- A drone that lands on its tail touches down on this sliding foot. 60 a year.
- Datum: x from the centreline, y aft from the nose. Positions are with the foot right out.
- Two shock absorbers at x ±32 push it aft. Each rod is 4.8 mm thick and ends in a button 9 mm across and 4 thick, whose end face is at y 1,156. Pulling the foot out must draw them with it.
- Guide: two bores of 14.3 mm at x ±32, joined by a gap 10.6 mm high. Travel 12 mm forward, to the guide's floor at y 1,138.
- Two screws of 2.9 mm cross the gap at x ±19, y 1,165, and must keep the foot in.
- A rubber sole bears at y 1,192. Its dovetail is 40 mm wide at the neck, 46 at the root and 6 deep.
- Peak load 3 kN, in the middle of the sole. Dirt and rain.

The load comes in at the middle and leaves 32 mm to each side, so the foot is a short beam. It is a bar 10 mm thick with a 13.7 mm piston at each end, which leaves 0.3 mm of play in the guide for dirt.

At the middle, 1,500 N x 32 mm = 48 N m acts on a depth of 36 mm, what the dovetail leaves. That is 22 MPa, and by estimate 33 at the corners; each button presses with 24. Printed PA12 holds about 48, provided the bar is solid. Powder printing also makes the undercut slots.

Each button lies in a T-slot that opens sideways. It slips in from the side before the foot enters the guide, and then cannot leave. The lip that draws it out is 1.8 mm thick.

The screws run in slots 15.4 mm long. Their front ends stop the foot when it is out; at full travel 0.5 mm is left, so the guide's floor takes the blow and not the screws. Sideways the slots are 4 mm wide, which leaves 0.55 mm beside each screw, more than the guide's 0.3, so a blow from the side meets the guide first. At 3.4 mm, the usual clearance for a 3 mm screw, they would leave only 0.25, and the screws would take the blow.

CAD program (build123d, mm):

```python
"""Tail foot. Drawn right out, with the ends of its slots on the screws."""

from build123d import *

SLIP = 0.1  # round the sole's dovetail, which is bonded in; a button has twice as much end play
CHEEK_X = 32
FOOT_Y, FOOT_T, FOOT_PISTON, FOOT_PLAY, FOOT_STROKE = (1150, 1192), 10, 13.7, 0.3, 12
FOOT_SCREW = (19, 1165)
FOOT_SLOT_W = 4  # it leaves more room beside the screws than FOOT_PLAY, so that the guide takes a blow from the side
BUMPER_DOVETAIL = (40, 46, 6)
DAMPER_ROD = (4.8, 19)
DAMPER_BUTTON = (9, 4)
BUTTON_Y = FOOT_Y[0] + 6  # each button lies in a T-slot, by which the foot draws its shock absorber out
CLEAR = {2.5: 2.9, 3: 3.4, 4: 4.5, 5: 5.5, 6: 6.6}  # holes for screws
TAPPING_D = 2.9
LEAD_IN = 0.5


def grid(x, y, centre=(0, 0)):
    """The corners of a hole pattern; a pitch of 0 gives a row."""
    return [(centre[0] + a, centre[1] + b) for a in sorted({-x / 2, x / 2}) for b in sorted({-y / 2, y / 2})]


def discs(holes, d):
    with BuildSketch() as sketch:
        with Locations(*holes):
            Circle(d / 2)
    return sketch.sketch


def athwart(y):
    """The plane across the fuselage at y; extrude goes ahead from it."""
    return Plane.XZ.offset(-y)


def foot_section(grow=0):
    """A bar with a piston at each end."""
    with BuildSketch() as section:
        Rectangle(2 * CHEEK_X, FOOT_T + 2 * grow)
        add(discs(grid(2 * CHEEK_X, 0), FOOT_PISTON + 2 * grow))
    return section.sketch


def dovetail(grow=0):
    neck, root, deep = BUMPER_DOVETAIL
    half = [(neck / 2 + grow, 0), (root / 2 + grow, -deep - grow)]
    with BuildSketch() as outline:
        Polygon(*half, *[(-x, y) for x, y in half[::-1]], align=None)
    return outline.sketch


(front, rear), (x, y), play = FOOT_Y, FOOT_SCREW, (CLEAR[3] - TAPPING_D) / 2
with BuildPart() as foot:
    extrude(athwart(rear) * foot_section(), amount=rear - front)
    chamfer(foot.faces().sort_by(Axis.Y)[0].edges().filter_by(GeomType.CIRCLE), LEAD_IN)
    with BuildSketch():
        with Locations(*grid(2 * x, 0, (0, y - TAPPING_D / 2))):
            RectangleRounded(FOOT_SLOT_W, TAPPING_D + FOOT_STROKE + 2 * play, TAPPING_D / 2, align=(Align.CENTER, Align.MIN))
        add(Pos(0, rear) * dovetail(SLIP))
    extrude(amount=FOOT_PISTON, both=True, mode=Mode.SUBTRACT)
    for d, deep in ((DAMPER_BUTTON[0], DAMPER_BUTTON[1] + 2 * SLIP), (DAMPER_ROD[0], BUTTON_Y - front)):
        with BuildSketch(athwart(BUTTON_Y)):
            with Locations(*grid(2 * CHEEK_X + FOOT_PISTON, 0)):
                SlotCenterToCenter(FOOT_PISTON, d + 2 * FOOT_PLAY)
        extrude(amount=deep, mode=Mode.SUBTRACT)

result = foot.part
```
